Compressed air enters a lying steel tank from above, through a threaded connection welded into its top.
- The tank is 456 mm in diameter with a 4 mm wall. The connection stands upright on its top line, 142 mm from mid-length, and is welded from outside with a 5 mm fillet.
- A brass tee screws into it: G1/2 male, 12 mm long, with a hexagon of 27 mm whose shoulder comes down on the mouth.
- A ready-bent pipe comes down to the tee, so the mouth must lie 276 mm above the tank's axis.
- The thread must still be true after welding.
- Relief pressure is 10 bar, the water test 15 bar: 1.5 x π / 4 x 21² = 520 N on the tee.
- The air passage should be at least 10 mm across.
- One per machine, 400 a year.

The pipe fixes the mouth 48 mm above the tank's top, so the connection is a long plain sleeve: 57 mm, of which 4 mm pass the wall and 5 mm stand inside. It is mild steel, which welds to the tank, and it is turned from tube.

The G1/2 thread is 17 mm deep for the tee's 12 mm, so the shoulder comes down on the mouth before the thread runs out. It ends 48 - 17 = 31 mm above the tank, well clear of the 5 mm fillet, so the weld's heat hardly reaches it.

At 32 mm outside, the wall round the thread is (32 - 21) / 2 = 5.5 mm. Both outer edges have a 1 mm chamfer, which leaves the mouth 30 mm across for the tee's shoulder. Below the thread the bore stays at the tapping size, nearly twice the passage asked for. It is 19 mm, the usual tapping drill: 19.2 mm would be 0.03 mm over the largest minor diameter that ISO 228 allows a G1/2 thread, 19.17 mm.

The model, in CadQuery:

```python
"""Inlet socket. INLET_Z and SOCKET_FOOT_Z are heights above the floor; the tank's axis lies at 326."""

import cadquery as cq

G12 = (20.96, 19)  # major diameter, tapping drill
SOCKET_D, SOCKET_THREAD_L = 32, 17
INLET_Z = 602
SOCKET_FOOT_Z = 545


def make_socket(length, port=G12, d=SOCKET_D):
    """A weld socket with its mouth on z = 0."""
    thread_d, drill_d = port
    return (
        cq.Workplane("XY")
        .circle(d / 2)
        .extrude(-length)
        .edges("%CIRCLE")
        .chamfer(1)
        .faces(">Z")
        .workplane(origin=(0, 0, 0))
        .cboreHole(drill_d, thread_d, SOCKET_THREAD_L)
    )


result = make_socket(INLET_Z - SOCKET_FOOT_Z)
```
